The inboard shell of a toy robot's left upper arm, through which a servo lifts the arm; 60,000 a year.

Datum: the lift axis at the arm's seam, with u rearward, v up, z outboard, in mm.
- Servo horn: 14 square, on the lift axis, from z = −13.2 to −9.7. An M2 screw enters it from the arm's inside.
- Servo housing: a flat flange at z = −13.5.
- Swivel axis: vertical, at z = −28. Below v = −16.5, keep 23.5 away from it.
- Outer half: meets at z = 0, with 1.5 walls. It has screw wells at (−4, −11.2) and (7, −11.2) for 2.2 × 9.5 screws, heads at z = 3. Each well's mouth is 4.6 across and 1 deep, to take a locating spigot.
- Forearm: a disc of 17.7 radius turns about (3.5, −54.7), inboard of the seam.
- Torque: 0.07 N·m in use, 0.18 at stall.

The swivel drive leaves little room inboard, while the horn sits 13 mm away. So the shell is a shallow plate, only 3.6 mm deep, with a round hub of 16.2 mm radius that reaches in to the horn. The plate stays 24.4 mm from the swivel axis.

The hub's face has a 14.1 mm square socket, 3.5 mm deep, over a 1.5 mm floor that the M2 screw clamps. It stands 0.3 mm off the housing's flange.

The arm's screws need 6.5 mm of depth, and only the hub has it, so both bosses stand there. That puts them just 11 mm apart, a short lever for the arm's torque. A lip, 1.2 mm thick and 1.8 mm high, therefore stands across the seam inside the outer half's wall and carries torque past the screws.

Round the elbow the shell is cut back to 18.2 mm radius, 0.5 mm clear of the forearm. It is moulded in ABS with 1.5 mm walls, parted at the seam.

CAD program (CadQuery, mm):

```python
"""Left upper arm inner."""

import math
from itertools import accumulate
import cadquery as cq

WALL = 1.5
THIN_WALL = 1.3
DRAFT = 1.5
RIB_DRAFT = 0.6
FIT = 0.1  # play a side where mouldings nest
SCREW_D, PILOT_D, CLEAR_D, BOSS_D = 2.2, 1.8, 2.5, 4.4  # thread-forming screws
SPIGOT = 1.0
LEAD_IN = 0.5  # chamfer on pegs and sockets
GATE_ROOM = 0.5  # depth of the flat or notch that leaves room for a gate's vestige in a fit
ARM_X = 28
ELBOW = (3.5, -54.7)
ELBOW_R = 17.7
HORN_HALF = 7
HORN_TOP = 18.3
SOCKET_DEPTH = 3.5
SHOULDER = [(0, 17.8), (12, 14.5), (21, 5), (24.5, -8), (24, -20), (18, -27), (4, -28), (-11, -29.5), (-18.5, -27), (-21.3, -19), (-21.3, -8), (-19, 3.5), (-11.5, 14)]
UPPER_ARM = [(3, -6), (16, -11), (22, -21), (20.5, -33), (16, -45), (4, -52), (-7, -48), (-11.5, -39), (-15.5, -28), (-17, -17), (-11, -8)]
ARM_INNER = -3.6
ARM_HUB_R, HUB_FACE = 16.2, HORN_TOP - SOCKET_DEPTH - ARM_X
ARM_SCREWS = [(-4, -11.2), (7, -11.2)]
LIP = (1.2, 1.8)


def knots(points):
    return [0, *accumulate(math.dist(a, b) ** 0.75 for a, b in zip(points, [*points[1:], points[0]]))]


def slopes(points, spacing):
    """The tangents of the closed spline through points."""
    spline = cq.Edge.makeSpline([cq.Vector(*p) for p in points], periodic=True, parameters=spacing)._geomAdaptor()
    return [cq.Vector(spline.DN(t, 1)) for t in spacing]


def loop(points, spacing):
    """The closed spline through points, in two edges."""
    ring, ways, middle = [cq.Vector(*p) for p in (*points, points[0])], slopes(points, spacing), len(points) // 2
    return cq.Wire.assembleEdges([
        cq.Edge.makeSpline(ring[a:b + 1], tangents=[ways[a], ways[b]], parameters=spacing[a:b + 1], scale=False)
        for a, b in ((0, middle), (middle, len(points)))
    ])


def inset(points, by):
    """The smooth outline through points, moved inward."""
    way = math.copysign(1, sum(a[0] * b[1] - b[0] * a[1] for a, b in zip(points, [*points[1:], points[0]])))
    return [(u - way * by * t.y / t.Length, v + way * by * t.x / t.Length) for (u, v), t in zip(points, slopes(points, knots(points)))]


def tapered(points, *levels):
    """Straight flanks through the outline at each (z, inset)."""
    wires = [loop([(u, v, z) for u, v in inset(points, by)], knots(points)) for z, by in levels]
    return cq.Workplane(obj=cq.Solid.makeLoft(wires, True))


def turned(profile, at=(0, 0, 0)):
    """A solid of revolution from (radius, height) corners."""
    return cq.Workplane("XZ", origin=at).polyline(profile).close().revolve(360, (0, 0, 0), (0, 1, 0))


def pin(at, d, z0, z1, draft=0.0):
    """Round, d across at z0; a positive draft narrows it toward z1."""
    return turned([(0, z0), (d / 2, z0), (d / 2 - math.tan(math.radians(draft)) * abs(z1 - z0), z1), (0, z1)], (*at, 0))


def frame(u0, u1, v0, v1, z, radius=0.0):
    """A rectangular outline at z, with a radius at its corners."""
    wire = cq.Wire.makePolygon([cq.Vector(u, v, z) for u, v in ((u0, v0), (u1, v0), (u1, v1), (u0, v1))], close=True)
    return wire.fillet2D(radius, wire.Vertices()) if radius else wire


def slab(u0, u1, v0, v1, z0, z1, draft, radius=0.0):
    """A block with these sides at z0; a positive draft narrows it toward z1."""
    by = math.tan(math.radians(draft)) * abs(z1 - z0)
    wires = [frame(u0, u1, v0, v1, z0, radius), frame(u0 + by, u1 - by, v0 + by, v1 - by, z1, radius)]
    return cq.Workplane(obj=cq.Solid.makeLoft(wires, True))


def boss(at):
    return pin(at, BOSS_D, 0, -50, -RIB_DRAFT)


def pilot(at, tip, floor):
    """For a thread-forming screw, with a lead-in."""
    lean, r, mouth = math.tan(math.radians(RIB_DRAFT)), PILOT_D / 2, SCREW_D / 2
    return turned([(0, tip + 1), (mouth, tip + 1), (mouth, tip), (r, tip - 0.4), (r - (tip - floor) * lean, floor), (0, floor)], (*at, 0))


def cored(at, tip):
    """A pilot that runs down to the wall, so that no solid post stands behind the outer face."""
    # the hub's inner face is flat, with a 45 degree bevel round it
    floor = HUB_FACE + WALL + max(0, math.hypot(*at) - (ARM_HUB_R - WALL - 1.8))
    return pilot(at, tip, floor)


def spigot(at):
    """The end of a boss, which enters the other half's well and locates it."""
    r = BOSS_D / 2
    return turned([(0, -1), (r, -1), (r, SPIGOT - 0.3), (r - 0.3, SPIGOT), (0, SPIGOT)], (*at, 0))


def elbow_room(at, z0, z1, wall=0.0, draft=DRAFT):
    """What a limb leaves free round the elbow."""
    return pin(at, 2 * (ELBOW_R + 0.5 + wall), z0, z1, -draft)


def upper_arm_skin(wall=0.0):
    """The inner half of the left upper arm. With wall: the room inside."""
    low = 0.5 * (wall > 0)
    r, face = ARM_HUB_R - wall, HUB_FACE + wall
    hub = turned([(0, low), (r + 0.2, low), (r - 1, face + 0.8), (r - 1.8, face), (0, face)])
    shoulder, arm = (
        tapered(o, (low, wall), (ARM_INNER + 1.2 + wall * 0.6, wall + 0.15), (ARM_INNER + wall, wall * 0.6 + 1.2))
        for o in (SHOULDER, UPPER_ARM)
    )
    return shoulder.union(arm).union(hub).cut(elbow_room(ELBOW, 1, -8, wall))


def square_socket(face):
    """Takes the servo's horn. Its mouth is chamfered, and notched in each side to clear a horn's gate."""
    half = HORN_HALF + FIT / 2

    def square(grow, z):
        a = half + grow
        return frame(-a, a, -a, a, z, 0.8 + grow)

    socket = cq.Workplane(obj=cq.Solid.makeLoft(
        [square(0, face + SOCKET_DEPTH), square(0.04, face + LEAD_IN), square(LEAD_IN, face - 0.2)], True
    ))
    notch = slab(-half - GATE_ROOM, half + GATE_ROOM, -1.4, 1.4, face + 1.2, face - 0.2, -DRAFT)
    return socket.union(notch).union(notch.rotate((0, 0, 0), (0, 0, 1), 90))


def arm_lip():
    """It stands across the seam, inside the outer half, and carries the arm's torque past the screws.."""
    (t, top), foot = LIP, ARM_INNER + 1

    def plan(*levels):
        return tapered(SHOULDER, *levels).union(tapered(UPPER_ARM, *levels))

    return (
        plan((foot, WALL - 0.3), (0, WALL - 0.3))
        .union(plan((-0.5, WALL + FIT), (top, WALL + 3 * FIT)))
        .cut(plan((foot - 1, WALL + FIT + t + 0.1), (top + 1, WALL + FIT + t)))
        .intersect(slab(-40, 40, -70, 8, foot - 1, top + 1, 1))
        .cut(pin(ELBOW, 2 * ELBOW_R + 2.4, foot - 1, top + 1, -1))
    )


ARM_SEAT = HUB_FACE + SOCKET_DEPTH + WALL


def make_left_upper_arm_inner():
    pad = HORN_HALF + THIN_WALL
    room = upper_arm_skin(WALL)
    for at in ARM_SCREWS:
        room = room.cut(boss(at))
    room = room.cut(slab(-pad, pad, -pad, pad, ARM_SEAT, HUB_FACE, -DRAFT, 2))

    shell = upper_arm_skin().cut(room).union(arm_lip())
    for at in ARM_SCREWS:
        shell = shell.union(spigot(at))
    shell = shell.cut(square_socket(HUB_FACE)).cut(pin((0, 0), CLEAR_D - 0.1, -15, 0))
    for at in ARM_SCREWS:
        shell = shell.cut(cored(at, SPIGOT))
    return shell


result = make_left_upper_arm_inner()
```
